A level sensor has to hang beside an upright column and be set at any height along it, without taking the column down.

The column is a 20 x 20 mm aluminium profile with a 6 mm wide slot in the middle of each face. A 4 mm camera lead lies in the slot on the side away from the sensor, 0.5 mm below the face, and must not be pinched.

The sensor weighs 25 g. Its flat top, 40 x 20 mm, goes against the underside of your part. Two M4 screws pass up through it, 38 and 62 mm from the column's axis, on the line through the middle of the face.

A vibrating feeder works nearby, so the setting must not creep. Quantity: 60 a year.

The part is one aluminium block, 30 mm high, milled with a square window that slides along the column. The window is 20.3 mm, and the play along the screw is all on the screw's side, so tightening pulls the opposite face flat against the column.

One M8 set screw does the clamping. It faces the slot with the camera lead, and its size matters: an M6 screw could enter the 6 mm slot and crush the lead, while the M8's chamfered end seats on the slot's edges. Its 5.5 mm flat point dips in by about 0.25 mm, half the way to the lead. Its thread runs through 15.7 mm of metal.

A milling cutter cannot leave square inside corners, so 9 mm reliefs clear the column's corners. The side walls are still 8 mm thick there.

A 20 mm wide arm reaches 72 mm from the column's axis and covers the sensor's top. Its two M4 threads are blind, 10 mm deep from below. The block is anodised.

The model, in FreeCAD:

```python
"""Sensor clamp."""

import FreeCAD as App
import Part
from FreeCAD import Vector

PITCH = {3: 0.5, 4: 0.7, 5: 0.8, 6: 1, 8: 1.25, 10: 1.5, 12: 1.75, 16: 2}
THREAD = {4: 10, 5: 12}  # depth of a blind thread
COLUMN = 20
SENSOR_CLAMP_H = 30


def corners(length, width):
    return [(u * length / 2, v * width / 2) for u in (-1, 1) for v in (-1, 1)]


def moved(points, x, y=0):
    return [(u + x, v + y) for u, v in points]


def bore(diameter, z0, z1, points):
    return [Part.makeCylinder(diameter / 2, z1 - z0, Vector(x, y, z0)) for x, y in points]


def tap(size, z0, z1, points):
    """Blind threads from z0 to z1, with the core drilled three pitches further."""
    return bore(size, z0, z1, points) + bore(size - PITCH[size], z1, z1 + 3 * PITCH[size], points)


def prism(points, height):
    """An extruded outline; a point's third number rounds that corner."""
    vectors = [Vector(p[0], p[1], 0) for p in points]
    face = Part.Face(Part.makePolygon(vectors + vectors[:1]))
    solid = face.extrude(Vector(0, 0, height))
    for r in sorted({p[2] for p in points if len(p) > 2}):
        middles = [Vector(p[0], p[1], height / 2) for p in points if len(p) > 2 and p[2] == r]
        edges = [e for e in solid.Edges
                 if abs(e.BoundBox.ZLength - height) < 1e-3
                 and any((e.CenterOfMass - m).Length < 1e-3 for m in middles)]
        solid = solid.makeFillet(r, edges)
    return solid


SENSOR_HOLES = [(-62, 0), (-38, 0)]
CLAMP_BACK, CLAMP_PLAY, CLAMP_RELIEF = 26, 0.3, 9  # the reliefs clear the column's corners
CLAMP_CORNERS = moved(corners(COLUMN - 5, COLUMN - 5), CLAMP_PLAY / 2)


def make_sensor_clamp():
    clamp = prism([(-72, -10, 3), (-22, -10, 6), (-22, -20, 3), (CLAMP_BACK, -20, 3), (CLAMP_BACK, 20, 3), (-22, 20, 3), (-22, 10, 6), (-72, 10, 3)], SENSOR_CLAMP_H)
    side = COLUMN + CLAMP_PLAY
    clamp = clamp.cut(Part.makeBox(side, side, SENSOR_CLAMP_H, Vector(-COLUMN / 2, -side / 2, 0)))
    clamp = clamp.cut(bore(CLAMP_RELIEF, 0, SENSOR_CLAMP_H, CLAMP_CORNERS))
    clamp = clamp.cut(Part.makeCylinder(8 / 2, CLAMP_BACK - COLUMN / 2, Vector(COLUMN / 2, 0, SENSOR_CLAMP_H / 2), Vector(1, 0, 0)))
    clamp = clamp.cut(tap(4, 0, THREAD[4], SENSOR_HOLES))
    return clamp.removeSplitter()


result = make_sensor_clamp()
Part.show(result)
```
